Where the rod of a small air cylinder leaves the housing, something must keep the air in.
- Rod: 7.96 mm, polished, sliding 25 mm at up to 500 mm/s.
- Groove in the housing: 11.6 mm across, from 2 to 5.5 mm behind the front face. It is closed on both sides; the only way in is a 9 mm mouth at the front.
- Pressure comes from behind: 0.05 to 0.7 MPa, proof 1.05 MPa.
- Drag without pressure: at most 2 N, since the cylinder must start at 0.05 MPa.
- Unoiled air, greased once at assembly, -10 to 60 °C.
- 20,000 a year.

Pressure comes from one side only, so a U-ring suits: air spreads its lips when there is pressure, and it rubs lightly when there is none. An O-ring would need its full squeeze all the time.

NBR stands the grease and the temperature, and is soft enough to fold through the 9 mm mouth. The ring is pressed in a mould that parts at the lips' end faces.

The section is 3 mm high in the 3.5 mm groove. Free, the lips measure 7.6 mm inside and 12 mm outside, so they bite 0.18 mm on the rod and 0.2 mm on the groove. A slot 0.6 mm wide and 1.7 mm deep separates them. The solid heel, 1.3 mm, starts with an 8.2 mm hole, 0.12 mm clear of the rod. I estimate 4 N on the rod; at a friction of 0.2 that is 0.8 N of drag, to be tested.

CAD program (build123d, mm):

```python
"""Rod seal. A U-ring with its heel at z = 0 and its lips toward the pressure."""

from build123d import *

GLAND_D = 11.6
BUSH_BORE = 8
CUP_H, CUP_HEEL, CUP_LIP, CUP_GAP, CUP_PLAY, CUP_BITE = 3, 1.3, 0.4, 0.6, 0.1, 0.2

inside, outside = BUSH_BORE / 2, GLAND_D / 2
middle, lip = (inside + outside) / 2, CUP_LIP - CUP_H
with BuildPart() as seal:
    with BuildSketch(Plane.XZ):
        Polygon((inside + CUP_PLAY, 0), (inside - CUP_BITE, lip), (inside - CUP_BITE, -CUP_H),
                (outside + CUP_BITE, -CUP_H), (outside + CUP_BITE, lip), (outside - CUP_PLAY, 0), align=None)
        with Locations((middle, -CUP_H)):
            SlotOverall(2 * (CUP_H - CUP_HEEL), CUP_GAP, rotation=90, mode=Mode.SUBTRACT)
    revolve(axis=Axis.Z)

result = seal.part
```
